Needed: 9.5 million a year of the rolling element for a tapered roller wheel bearing, 19 to a bearing. Distances are in mm from the apex that all its cones share.

- It rolls between an inner raceway at 11.6° and an outer one at 15.3° to the bearing's axis. The inner raceway is ground from 91.3 to 101 and has hard edges there.
- A rib face, square on the inner raceway at 102, guides the large end. It is ground from 0.48 to 2.1 above the raceway.
- A second rib face at 90.3 must stay clear in running.
- A cage spaces the rollers. It may touch their sides and ends, but carries no wheel load.
- Worst load 9.5 kN across the roller, with 0.6 kN against the guiding rib; 0.9 kN in normal work.
- The large end slides on its rib in grease, at up to 120 °C.

Half the angle between the raceways gives the taper, 1.85° a side, and the apex gives the diameter: 6.59 mm at the large end before crowning. A length of 11.5 mm leaves 0.2 mm at the far rib.

At these numbers the blank is cold headed from 100Cr6 wire, then tumbled, hardened, tempered and ground. The 0.35 mm corners suit the heading die.

A straight side would press hardest on the raceway's edges. It therefore falls away by 0.04 mm over the last 2.5 mm at each end, and 6.5 mm stays straight for normal work.

The large end is a sphere of 78 mm radius. It touches the rib (102 − 78) × sin 1.85° = 0.77 mm above the raceway, clear of the unground foot. A recess 3.5 mm across and 0.4 mm deep holds grease and leaves only a ring to grind. Its wall slopes, so that the heading punch pulls out. The small end carries no load in running and stays as formed.

CAD program (CadQuery, mm):

```python
"""Roller, small end on z = 0, which lies 90.5 from the apex along the roller's axis; large end up."""

from math import radians, sqrt, tan
import cadquery as cq

CUP_ANGLE = 15.3  # the rollers' envelope, taken as the raceway of the mating LM67010 cup
RACE_ANGLE = 11.6
ROLLER_ANGLE = (CUP_ANGLE - RACE_ANGLE) / 2  # half their taper
CONE_LENGTH = 102  # apex to large rib
ROLLER_LENGTH = 11.5
END_R = 78  # sphere of the large end; it meets the rib well inside its ground ring
CROWN_LENGTH, CROWN_DROP = 2.5, 0.04  # the side falls away toward each end and spares the raceway's edges
CORNER_R = 0.35
RECESS_D, RECESS_FLOOR_D = 3.5, 3
RECESS_DEPTH = 0.4
ROLLER_START = CONE_LENGTH - ROLLER_LENGTH  # apex to small end


def roller_radius(z):
    return (ROLLER_START + z) * tan(radians(ROLLER_ANGLE))


def roller_side(z):
    crowned = max(CROWN_LENGTH - z, z - ROLLER_LENGTH + CROWN_LENGTH, 0)
    return cq.Vector(roller_radius(z) - CROWN_DROP * (crowned / CROWN_LENGTH) ** 2, z)


def roller_end(r):
    return cq.Vector(r, ROLLER_LENGTH - END_R + sqrt(END_R**2 - r**2))


def crown_centre(start, end):
    """Centre of the arc that leaves the straight side at start and runs to end."""
    normal = cq.Vector(-slope.y, slope.x).normalized()
    chord = end - start
    return start + normal * (chord.dot(chord) / (2 * chord.dot(normal)))


def on_circle(centre, radius, toward):
    return centre + (toward - centre).normalized() * radius


def arc_points(centre, radius, start, end):
    return start, on_circle(centre, radius, (start + end) * 0.5), end


small, large = roller_side(0), roller_end(roller_side(ROLLER_LENGTH).x)
lip, floor = roller_end(RECESS_D / 2), cq.Vector(RECESS_FLOOR_D / 2, ROLLER_LENGTH - RECESS_DEPTH)
straight = roller_side(CROWN_LENGTH), roller_side(ROLLER_LENGTH - CROWN_LENGTH)
slope = straight[1] - straight[0]

# corner between the small end and the side
small_crown = crown_centre(straight[0], small)
small_crown_r = (straight[0] - small_crown).Length
small_corner = cq.Vector(
    small_crown.x + sqrt((small_crown_r - CORNER_R) ** 2 - (CORNER_R - small_crown.y) ** 2), CORNER_R
)
small_face = cq.Vector(small_corner.x, 0)
small_side = on_circle(small_crown, small_crown_r, small_corner)

# corner between the side and the large end's sphere
large_crown = crown_centre(straight[1], large)
large_crown_r = (straight[1] - large_crown).Length
end_centre = cq.Vector(0, ROLLER_LENGTH - END_R)
between = end_centre - large_crown
along = between.normalized()
reach = ((large_crown_r - CORNER_R) ** 2 - (END_R - CORNER_R) ** 2 + between.Length**2) / (2 * between.Length)
rise = sqrt((large_crown_r - CORNER_R) ** 2 - reach**2)
large_corner = large_crown + along * reach + cq.Vector(-along.y, along.x) * rise
large_side = on_circle(large_crown, large_crown_r, large_corner)
large_face = on_circle(end_centre, END_R, large_corner)

section = (
    cq.Sketch()
    .segment(lip, floor)
    .segment(floor, cq.Vector(0, floor.y))
    .segment(cq.Vector(0, floor.y), cq.Vector(0, 0))
    .segment(cq.Vector(0, 0), small_face)
    .arc(*arc_points(small_corner, CORNER_R, small_face, small_side))
    .arc(*arc_points(small_crown, small_crown_r, small_side, straight[0]))
    .segment(straight[0], straight[1])
    .arc(*arc_points(large_crown, large_crown_r, straight[1], large_side))
    .arc(*arc_points(large_corner, CORNER_R, large_side, large_face))
    .arc(*arc_points(end_centre, END_R, large_face, lip))
    .assemble()
    .vertices(cq.selectors.NearestToPointSelector(floor.toTuple()))
    .fillet(CORNER_R)
    .reset()
)

result = cq.Workplane("XZ").placeSketch(section).revolve(360, (0, 0, 0), (0, 1, 0))
```
